Three leads run to the waist motor of a welding robot. They need a firm hold above the turning deck, so that their plugs are never pulled.

- Deck: flat, with two M5 threads, 10 mm deep, in a line 19 and 32 mm behind the datum plane, which stands upright on the deck.
- Leads: they pass level, parallel to that plane and 9.5 mm in front of it, 52 mm above the deck.
- They are held by a bought rubber-lined clamp, 12 mm wide. Its flat tab lies against the datum plane, and its M5 screw sits 17 mm above the leads' centre.
- Load: 100 N on the clamp, square to the plane, if someone tugs a lead.
- Dust and weld spatter.
- 1,500 a year.

The datum plane becomes the back of an upright leg, and the two deck screws need a foot behind it. That is an angle: one laser-cut blank with a single bend, which needs no tool of its own. It is painted S355, 4 mm thick and 30 mm wide.

A 100 N tug at the clamp screw, 69 mm up, puts about 6.7 N m into the foot. Through the first screw hole 24.5 mm of width is left, so the stress is 6,700 / (24.5 × 4² / 6) = 103 MPa, well under the steel's yield of 355.

The clamp screw goes into an M5 thread cut straight through the leg, five turns long, so nobody has to hold a nut behind it. The foot is 39 mm deep, which leaves metal behind the second hole. The inside of the bend has a 4 mm radius, equal to the thickness. The leg is 140 mm high with rounded top corners.

CAD program (CadQuery, mm):

```python
"""Lead bracket."""

import cadquery as cq

SHEET_CORNER = 3
CLEARANCE = {2.5: 2.7, 3: 3.4, 4: 4.5, 5: 5.5, 6: 6.6, 8: 9, 10: 11}
LEAD_CLIP_REACH = 17

BRACKET_SCREWS = (19, 32)
LEAD_CLIP_Z = 52

t, foot = 4, 39
width, height, leg_corner = 30, 140, 8
clip_screw = (0, LEAD_CLIP_Z + LEAD_CLIP_REACH)

bracket = (
    cq.Workplane("YZ")
    .moveTo(-foot, 0)
    .lineTo(-2 * t, 0)
    .tangentArcPoint((2 * t, 2 * t))  # the bend
    .lineTo(0, height)
    .lineTo(-t, height)
    .lineTo(-t, 2 * t)
    .tangentArcPoint((-t, -t))
    .lineTo(-foot, t)
    .close()
    .extrude(width / 2, both=True)
    .edges("|Y").edges(">Z").fillet(leg_corner)
    .edges("|Z").edges("<Y").fillet(SHEET_CORNER)
)

# screw holes in the foot
bracket = (
    bracket.copyWorkplane(cq.Workplane("XY", origin=(0, 0, t)))
    .pushPoints([(0, -y) for y in BRACKET_SCREWS])
    .hole(CLEARANCE[5], t)
)

# M5 thread for the clip's screw, through the leg
bracket = (
    bracket.copyWorkplane(cq.Workplane("XZ", origin=(0, -t, 0)))
    .pushPoints([clip_screw])
    .hole(5, t)
)

result = bracket
```
